A hand crank shifts a plough's carriage sideways, and this is the long screw between them. 500 a year.

Measure from mid-frame. Two lugs, 12.7 mm thick with 26 mm holes, have their outer faces at 430 mm either side. A 4 mm thrust washer lies on each outer face. Outside the near washer goes an M24 lock nut, about 29 mm thick. Outside the far one sits the crank's hub, its face at 434.5 mm, with a 24 mm bore 54 mm deep and a 5 mm cross pin 43 mm in from that face.

The travelling nut is tapped M24 × 3 through 41.3 mm, and its centre moves 333 mm each way. Thrust is up to 1.8 kN, and hand torque about 5 N·m. The screw has to go in from the crank's side. Expect grit and rain.

Since the lugs are plain holes and the screw enters from the crank's side, the thread goes in first and the plain end stays at the crank. The piece is S355 round bar, 23.8 mm in diameter. That lies within the allowed outside diameter of an M24 thread, so a die cuts it without turning the bar down.

The thread is 870 mm long. It ends 402 mm beyond mid-frame, past the nut's furthest reach of 354 and short of the far lug, so the plain bar turns there. At the near end, 34 mm stands outside the washer for the lock nut.

The overall length is 954 mm, which puts 51.5 mm into the hub's 54 mm bore, so the bar never bottoms. A 6 mm cross hole gives the 5 mm pin easy entry. Stress is no issue: 1.8 kN on the thread's core is about 6 MPa. Both ends have 1.5 mm chamfers. The bar is painted, but its thread is masked and greased: a 0.06 mm coat would add about 0.24 mm to the pitch diameter, where the nut may leave as little as 0.05 mm.

The model, in CadQuery:

```python
"""Spindle. Goes in from the crank's side, thread first; its plain end turns in the far lug.

z = 0 is the threaded tip, 468 mm to the near side of mid-frame; z runs toward the crank.
"""

import cadquery as cq

FRAME_W = 860
SPINDLE_D = 24
SPINDLE_ROD = 23.812
SPINDLE_TIP, SPINDLE_THREAD, SPINDLE_L, SPINDLE_CHAMFER, SPINDLE_HOLE, FLOAT = 38, 870, 954, 1.5, 6, 0.5
SPINDLE_WASHER = (25, 44, 4)  # nylon, takes the thrust at each lug
HUB_PIN = 43
HUB_Y = FRAME_W / 2 + SPINDLE_WASHER[2] + FLOAT
SPINDLE_PIN = SPINDLE_TIP + FRAME_W / 2 + HUB_Y + HUB_PIN

part = (
    cq.Workplane("XY")
    .circle(SPINDLE_D / 2)
    .extrude(SPINDLE_THREAD)
    .faces(">Z")
    .workplane()
    .circle(SPINDLE_ROD / 2)
    .extrude(SPINDLE_L - SPINDLE_THREAD)
    .faces("<Z or >Z")
    .edges()
    .chamfer(SPINDLE_CHAMFER)
)
pin_hole = (
    cq.Workplane("YZ", origin=(0, 0, SPINDLE_PIN))
    .circle(SPINDLE_HOLE / 2)
    .extrude(SPINDLE_D, both=True)
)

result = part.cut(pin_hole)
```
